The cage of a small flying toy rolls on two plain bearings. This part is the fixed journal of one of them, and keeps the wheel from coming off. Measure in mm from the mouth of the sleeve that holds it, outward positive.

- Sleeve: bore 1.38 with three lands on 1.30 (±0.045), floor at −3.7.
- Nylon hub: bore 1.65 from 0.3 to 1.7, then a dimple widening from 2.8 to 4.0 across, up to the outer face at 3.5.
- In moist air the hub moves outward by up to 0.35 and must still turn freely.
- A wall must touch the hub first.
- Load: 20 N across, at the middle of the hub's bore, in a fall.
- It can be seen from outside.
- Yearly need: 400,000.

With the load up to 1.35 mm out from the sleeve, once the nylon has grown, a 1.4 mm pin sees 20 × 1.35 / 0.27 = 100 MPa, so plain cold-heading steel is enough and needs no hardening. It runs in the 1.65 mm bore with 0.25 mm of play.

The shank is 6.0 mm long and bottoms in the sleeve. That puts the underside of the head at 2.3 mm, 0.6 mm clear of the hub as moulded and still 0.25 mm clear when the nylon has grown. The head is 2.3 mm across, wider than the bore and narrower than the dimple's floor. At 0.6 mm thick it ends 0.6 mm below the hub's face.

So small a head forms in one blow. The wire is knurled where the sleeve grips, and its tip chamfered to enter. The pins are tumbled and blackened for looks.

CAD program (FreeCAD, mm):

```python
"""Hub pin."""

import FreeCAD as App
import Part
from FreeCAD import Vector

HUB_FACE = 47.5
HUB_BOSS_FACE = 44.3
DIMPLE_DEEP = 1.8
LEAD_IN = 0.3
SLEEVE_LENGTH = 10
PIN_HEAD_D, PIN_HEAD, PIN_HEAD_ROUND = 2.3, 0.6, 0.45  # sunk in the dimple, so that the nylon hub meets a wall first
PIN_D, PIN_DEEP = 1.4, 3.7
END_PLAY = 0.3  # on each side of a hub
SWELL = 0.3  # further room under each pin's head, into which the nylon cage grows in room air
SLEEVE_START = HUB_BOSS_FACE - END_PLAY - SLEEVE_LENGTH
PIN_SEAT = HUB_FACE - DIMPLE_DEEP + END_PLAY + SWELL
PIN_LENGTH = PIN_SEAT - SLEEVE_START - SLEEVE_LENGTH + PIN_DEEP


def make_hub_pin():
    """The cage's bearing. Its head, on z = 0, keeps the hub from springing off."""
    head = Part.makeCylinder(PIN_HEAD_D / 2, PIN_HEAD)
    rim = [e for e in head.Edges if abs(e.CenterOfMass.z - PIN_HEAD) < 1e-4]
    head = head.makeFillet(PIN_HEAD_ROUND, rim)
    shank = Part.makeCylinder(PIN_D / 2, PIN_LENGTH, Vector(0, 0, -PIN_LENGTH))
    pin = head.fuse(shank).removeSplitter()
    tip = [e for e in pin.Edges if abs(e.CenterOfMass.z + PIN_LENGTH) < 1e-4]
    return pin.makeChamfer(LEAD_IN, tip)


result = make_hub_pin()
Part.show(result)
```
